- Parks an angle nutrunner between uses; the operator drops it in and draws it out with one hand.
- Tool nose: 27 mm across and 60 mm long, behind it a shoulder 31 mm across that rests on the cup's mouth. A bit socket, 18 mm across, runs on to 137 mm from the shoulder.
- The cup lies with its mouth up, 25° above level, against a flat steel plate 56 mm wide. The plate's near edge is 26 mm from the mouth, measured level.
- Load: 1.9 kg tool, centred 82 mm outside the mouth; 50 N cable pull, 208 mm outside it.
- In and out many hundred times a day.
- 2 a year.

Stock round tube does the whole job, but not in the size drawn: 34 mm outside with a 3 mm wall leaves a 28 mm bore, and is not a usual stock size. The nearest, 33.7 x 3.2, has a bore of 27.3 mm, and its inside seam and the paint could jam the nose. Before the cup is made, the tube must change to seamless precision tube, 35 mm outside with a 3.5 mm wall, which has the same 28 mm bore. The 27 mm nose drops in with 1 mm of play, and the 31 mm shoulder still lands on the rim all round. It is E235, which welds like S235, sawn square to 105 mm, welded to its plate and painted. Nothing else is machined.

Both ends stay open. The bit sticks out 32 mm at the far end, and chips or lost screws fall through. The length covers the nose and most of the socket, and reaches across the plate for the weld.

Where the plate begins, tool and cable bend the tube with 19 N x 0.108 m + 50 N x 0.234 m = 13.8 N m. Over the drawn tube's section modulus of 2,080 mm³ that is 7 MPa, and in the 35 mm tube it is less. The wall is thick for welding and wear, not for strength.

CAD program (CadQuery, mm):

```python
"""Tool cup."""

import cadquery as cq

CUP_D = 34
CUP_WALL = 3
CUP_L = 105

result = (
    cq.Workplane("XY")
    .circle(CUP_D / 2)
    .circle(CUP_D / 2 - CUP_WALL)
    .extrude(CUP_L)
)
```
